A sheet steel cover of about 3 kg protects the feed motor on a drill rig's slide. Its flat top needs two supports, 200 a year in all.

Each stands on the slide, a 20 mm plate, and is held from below by an M8 screw that reaches 15 mm past the plate. The underside of the cover's top is 223 mm above the slide; an M8 screw from above reaches 13 mm past it.

The tighter of the two places has the cover's side 9 mm from the support's centre, a valve block 10 mm away and the motor 17 mm away.

The slide shakes hard in drilling. Reckon with ten times the cover's weight, sideways at the top. Spray and coal slurry get in under the cover.

With 9 mm from the centre to the cover's side, a round bar of 16 mm leaves 1 mm there and 2 mm at the valve block. A bigger bar would rub.

Strength is no problem. Ten times 3 kg is about 300 N, or 150 N on each post; at 223 mm that is 33 N·m, and a 16 mm bar less its M8 hole has a modulus of 377 mm³, so 89 MPa. Mild steel S235 will do.

It is cut to 223 mm, so the cover's top rests on it and the screw only has to clamp. Each end is tapped M8, 18 mm deep, more than either screw reaches, so neither bottoms before it is tight. The ends are alike and the post can go in either way up. A sawn end is not square enough to stand on: 0.1 mm out across the 16 mm foot leans the top by 1.4 mm, more than the 1 mm at the cover's side. So the bar is sawn a little long and both ends are faced square in the lathe, where they are drilled and tapped too. Then it is zinc plated, and needs no other work.

CAD program (FreeCAD, mm):

```python
"""Cover standoff."""

from math import radians, tan
import FreeCAD as App
import Part
from FreeCAD import Vector

G18, G38, G12, G34, G1 = 9.73, 16.66, 20.96, 26.44, 33.25  # ISO 228 pipe threads G1/8, G3/8, G1/2, G3/4 and G1
PITCH = {5: 0.8, 6: 1, 8: 1.25, 10: 1.5, 12: 1.75, 16: 2, 20: 2.5, G18: 0.907, G38: 1.337, G12: 1.814, G34: 1.814, G1: 2.309}
TAP_DRILL = {5: 4.2, 6: 5, 8: 6.8, 10: 8.5, 12: 10.2, 16: 14, 20: 17.5, G18: 8.8, G38: 15.25, G34: 24.5, G1: 30.75}
DRILL_POINT = 118
HOOD_H = 223
STANDOFF_D = 16


def point_of(d):
    return d / 2 / tan(radians(DRILL_POINT / 2))


def tapped(d, depth, drilled=None):
    """A blind thread, drilled three pitches deeper, or to the depth given."""
    core, end = TAP_DRILL[d], drilled or depth + round(3 * PITCH[d])
    thread = Part.makeCylinder(d / 2, depth + 3, Vector(0, 0, -depth))
    drill = Part.makeCylinder(core / 2, end - depth, Vector(0, 0, -end))
    point = Part.makeCone(0, core / 2, point_of(core), Vector(0, 0, -end - point_of(core)))
    return thread.multiFuse([drill, point])


post = Part.makeCylinder(STANDOFF_D / 2, HOOD_H)
hole = tapped(8, 18)
post = post.cut(hole.translated(Vector(0, 0, HOOD_H)))
post = post.cut(hole.rotated(Vector(0, 0, 0), Vector(1, 0, 0), 180))

result = post
Part.show(result)
```
